- One of two posts that hold the top plate of a pair of lifts above the chassis; it also carries both lifts' home sensors.
- Datum: chassis top, on the line through the two guide shafts; y rearward.
- Chassis and top plate: faces 279.65 mm apart, each with 4.5 mm holes at y = ±9 for M4 screws.
- Sensors, on the side facing the lifts: M3 ears 19 mm apart along y, centred at y = 26, height 151.65, and at y = 0, height 256.65. Each lift's flag runs on its own line.
- Room: the housing's wall is about 44 mm behind the shafts' line, the rim of the table's bowl 23 mm in front.
- Load: a lift that overruns pushes the top plate up with 140 N.
- Dry, indoors. 400 a year.

This post sets the top plate's height and gives two sensors a fixed place, so a plain bar is enough. It is 6061-T6 aluminium, 8 x 56 mm, sawn to 279.65 mm, drilled and tapped in a jig, and anodised black.

The thickness follows from the M4 threads in its ends: 8 mm leaves 2 mm of metal on each side of them. They are drilled 13 mm deep. Strength does not decide anything, since 140 N on the least section, through the two M3 holes of a sensor, is 140 / (50 x 8) = 0.35 MPa.

The width comes from the sensors. The two flags run 26 mm apart, so that neither strikes the other's sensor, and the rear sensor's outer screw lies at y = 35.5. The bar therefore extends from y = -16 to 40, which leaves 4.5 mm behind that screw's centre and stays clear of the housing. The M3 threads go right through.

The model, in build123d:

```python
"""Left upright."""

from build123d import *

CHASSIS_Z, CHASSIS_T = 59, 6.35
CHASSIS_TOP = CHASSIS_Z + CHASSIS_T
ARM_Y = 13
ARM_SCREW_Z = 4
COMB_CARRIAGE_Z = 213
MAGNET_CARRIAGE_Z = 303
UPRIGHT = (8, 32)
LEFT_UPRIGHT_W = 56
UPRIGHT_SCREW = 9
BEAM_Z = 345
FLAG_REACH = 13
SENSOR_EARS = 19
LIFT_SENSORS = [(ARM_Y + FLAG_REACH, COMB_CARRIAGE_Z + ARM_SCREW_Z), (ARM_Y - FLAG_REACH, MAGNET_CARRIAGE_Z + ARM_SCREW_Z + 15)]  # each flag runs on a line of its own
LOW = (Align.CENTER, Align.CENTER, Align.MIN)
HIGH = (Align.CENTER, Align.CENTER, Align.MAX)
UP = (0, 0, 1)
DOWN = (0, 0, -1)
RIGHT = (1, 0, 0)
SIDES = (1, -1)


def facing(x, y, z, way=UP):
    """A place whose z axis points this way."""
    return Plane((x, y, z), z_dir=way).location


def bores(places, d, depth=400, sink=0):
    """Holes, to be subtracted; each goes down from its place. sink: the diameter of a countersink."""
    with BuildPart(mode=Mode.PRIVATE) as p:
        Cylinder(d / 2, depth, align=HIGH)
        if sink:
            Cone(d / 2, sink / 2, (sink - d) / 2, align=HIGH)
    return [(place if isinstance(place, Location) else Pos(*place)) * p.part for place in places]


width = LEFT_UPRIGHT_W
holes = [(y + s * SENSOR_EARS / 2, z) for s in SIDES for y, z in LIFT_SENSORS]
d = 3

height = BEAM_Z - CHASSIS_TOP
with BuildPart() as p:
    with Locations((0, (width - UPRIGHT[1]) / 2)):
        Box(UPRIGHT[0], width, height, align=LOW)
    add(bores([facing(0, s * UPRIGHT_SCREW, z, way) for s in SIDES for z, way in ((0, DOWN), (height, UP))], 4, 13), mode=Mode.SUBTRACT)
    add(bores([facing(UPRIGHT[0] / 2, y, z - CHASSIS_TOP, RIGHT) for y, z in holes], d), mode=Mode.SUBTRACT)

result = p.part
```
